A drilling machine's depth stop is an M12 rod that moves down with the quill, and two of these nuts, locked against each other by hand, set where it stops by landing on a fixed iron lug with a 13.5 mm hole. The feed can press them on with 5 kN. The rod's axis runs 14 mm in front of the head's flat face, and the pair has 22 mm along the rod when set for full stroke; 600 a year, in oily surroundings.

Fingers have to turn it, so it is a round nut with a knurled rim instead of a hexagon. The head's face is 14 mm from the rod, and a diameter of 25 leaves 1.5 mm to turn freely.

Two nuts share 22 mm, so each is 10 thick. On the lug the nut bears between the 13.5 hole and its chamfered edge, about 317 mm²: 5,000 / 317 = 16 MPa, which iron and steel both take easily.

It is turned complete from free-cutting bar, threaded M12 right through, with both edges broken by 0.4 so either face can go down. Zinc plating keeps rust off.

The part in OpenSCAD (millimetres):

```openscad
// Depth nut. The rim is drawn smooth; its knurl measures 25 over the crests.

$fn = 96;

EDGE = 0.4;  // broken edges of turned pieces
DEPTH_NUT = 10;
eps = 0.01;

// A shaft with chamfered ends.
module shaft(diameter, length) {
    r = diameter / 2;
    rotate_extrude()
        polygon([
            [0, 0], [r - EDGE, 0], [r, EDGE],
            [r, length - EDGE], [r - EDGE, length], [0, length]
        ]);
}

module bore(diameter, start, end) {
    translate([0, 0, start - eps])
        cylinder(d = diameter, h = end - start + 2 * eps);
}

difference() {
    shaft(25, DEPTH_NUT);
    bore(12, 0, DEPTH_NUT);
}
```
